On the side of a pipette's foot, this part frames an opening in which an indicator shows the tip spacing and two stop buttons limit it; 2,000 a year, wiped with ethanol. The housing's opening is 12.9 mm wide and runs from 10.05 to 100.95 mm from the heel; the indicator, 7.2 mm wide, travels from 72.7 mm (4.5 mm spacing) to 23.2 mm (9 mm spacing). Each button is 7.2 mm wide with wings to 4.6 mm either side of centre, is sprung outward, slides when pressed 0.9 mm, and must otherwise hold 30 N in steps of 0.1 mm of spacing; its spring stands on a shoe 9.9 mm wide and 1 mm thick, which runs on a flat rail 3.95 mm below the housing's skin.

Fine teeth, a scale and a well in one piece call for moulding, and ABS is accurate and stiff enough. A 1.1 mm flange covers the opening's edge, and a well with walls of at least 1.1 mm drops through it to the rail.

The slot is 7.4 mm wide, so its edges hang over the buttons' wings. Under each edge I put 64 teeth, 1.1 mm apart, because the indicator moves 11 mm for each millimetre of spacing. They are 0.5 mm high, so a 0.9 mm press clears them. Their flanks lean only 9° from square, so a pull doesn't drive the button out of them. About twelve teeth share 30 N on some 5.4 mm², or 6 MPa.

Low in the well the sides step out to 10.2 mm for the shoes. Ten marks, 5.5 mm apart, read 4.5 to 9 mm in halves. Six tabs below the walls place the rail.

The part in FreeCAD (millimetres):

```python
"""Window frame."""

import math

import FreeCAD as App
import Part
from FreeCAD import Vector

CHANNELS = 12
PITCH = 4.5
PITCH_MAX = 9
STROKE = (CHANNELS - 1) * (PITCH_MAX - PITCH)
FRAME_U = (-7.3, 8.7)
FRAME_Y = (7, 104)
FRAME_H = 1.1
SLOT_HALF, SLOT_Y, SLOT_FLOOR_Y = 3.7, (11.3, 99.7), 82.8
WELL_HALF = 5.1
WELL_DEEP = 3.95
WELL_WALL = 1.15
WELL_STEP = 0.4
RAIL_T = 1.2
SHOE_T = 1
TABS_Y = (14, 47, 80)
TAB_L = 3
MARK_Y, MARKS = 72.7, 10
TEETH, TEETH_BEHIND, TOOTH_PITCH, TOOTH_H, TOOTH_W = 64, 54, 1.1, 0.5, -0.5


def rectangle(x0, x1, y0, y1, z):
    return Part.makePolygon([Vector(x0, y0, z), Vector(x1, y0, z), Vector(x1, y1, z), Vector(x0, y1, z), Vector(x0, y0, z)])


def bar(x0, x1, y0, y1, z0, z1, draft=0, r=0):
    """A rectangle drawn at z0 and extruded to z1; it narrows on the way by the draft, and r rounds its corners."""
    x0, x1, y0, y1 = *sorted((x0, x1)), *sorted((y0, y1))
    height = abs(z1 - z0)
    if draft:
        d = height * math.tan(math.radians(draft))
        return Part.makeLoft([rectangle(x0, x1, y0, y1, z0), rectangle(x0 + d, x1 - d, y0 + d, y1 - d, z1)], True, True)
    box = Part.makeBox(x1 - x0, y1 - y0, height, Vector(x0, y0, min(z0, z1)))
    if r:
        box = box.makeFillet(r, [e for e in box.Edges if e.BoundBox.ZLength > height / 2])
    return box


def teeth(side, y0, count, z0):
    """A rack under one edge of the slot, with flanks steep enough to lock both ways."""
    root, crest = TOOTH_PITCH / 4 + 0.03, TOOTH_PITCH / 4 - 0.05
    tooth = [(-root, TOOTH_W), (-crest, TOOTH_W - TOOTH_H), (crest, TOOTH_W - TOOTH_H), (root, TOOTH_W)]
    rack = [(y0 + (k + 0.5) * TOOTH_PITCH + y, w) for k in range(count) for y, w in tooth]
    outline = [(rack[0][0], z0), *rack, (rack[-1][0], z0), (rack[0][0], z0)]
    profile = Part.Face(Part.makePolygon([Vector(side * SLOT_HALF, y, z) for y, z in outline]))
    return profile.extrude(Vector(side * (WELL_HALF + 0.1 - SLOT_HALF), 0, 0))


def rail_tabs():
    return [bar(side * WELL_HALF, side * (WELL_HALF + WELL_WALL - 0.04), y - TAB_L / 2, y + TAB_L / 2, -WELL_DEEP, -WELL_DEEP - RAIL_T) for side in (-1, 1) for y in TABS_Y]


(u0, u1), (y0, y1), mid = FRAME_U, FRAME_Y, sum(FRAME_U) / 2
heel = Part.Arc(Vector(u0, y0 + 2.3, 0), Vector(mid, y0, 0), Vector(u1, y0 + 2.3, 0))
toe = Part.Arc(Vector(u1, y1 - 2.3, 0), Vector(mid, y1, 0), Vector(u0, y1 - 2.3, 0))
rim = Part.Wire([
    heel.toShape(),
    Part.LineSegment(Vector(u1, y0 + 2.3, 0), Vector(u1, y1 - 2.3, 0)).toShape(),
    toe.toShape(),
    Part.LineSegment(Vector(u0, y1 - 2.3, 0), Vector(u0, y0 + 2.3, 0)).toShape(),
])
frame = Part.Face(rim).extrude(Vector(0, 0, FRAME_H))
frame = frame.makeFillet(1.5, [e for e in frame.Edges if e.BoundBox.ZLength > FRAME_H / 2])
frame = frame.makeFillet(0.5, [e for e in frame.Edges if e.BoundBox.ZMin > FRAME_H / 2])
frame = frame.fuse(bar(-WELL_HALF - WELL_WALL, WELL_HALF + WELL_WALL, SLOT_Y[0] - WELL_WALL, SLOT_Y[1] + WELL_WALL, 0, -WELL_DEEP, 0.5))
frame = frame.cut(bar(WELL_STEP - WELL_HALF, WELL_HALF - WELL_STEP, *SLOT_Y, TOOTH_W, -WELL_DEEP, -0.5))
frame = frame.cut(bar(-WELL_HALF, WELL_HALF, *SLOT_Y, SHOE_T + 0.3 - WELL_DEEP, -WELL_DEEP))  # shoes and indicator run between this step and the rail
frame = frame.fuse(bar(-WELL_HALF, WELL_HALF, SLOT_FLOOR_Y + 1.2, SLOT_Y[1], TOOTH_W, TOOTH_W - 1))
frame = frame.fuse(bar(-SLOT_HALF, SLOT_HALF, SLOT_FLOOR_Y - 0.1, SLOT_FLOOR_Y + 2, TOOTH_W, TOOTH_W - 1))
frame = frame.cut(bar(-SLOT_HALF, SLOT_HALF, *SLOT_Y, TOOTH_W, FRAME_H, r=1))
marks = [MARK_Y - k * STROKE / (MARKS - 1) for k in range(MARKS)]
frame = frame.cut([bar(SLOT_HALF + 1, SLOT_HALF + (3.9 if k % 2 else 2.9), y - 0.5, y + 0.5, FRAME_H - 0.2, FRAME_H) for k, y in enumerate(marks)])
frame = frame.fuse([teeth(side, MARK_Y - TEETH_BEHIND * TOOTH_PITCH, TEETH, 0) for side in (-1, 1)])
frame = frame.fuse(rail_tabs())

result = frame.removeSplitter()
Part.show(result)
```
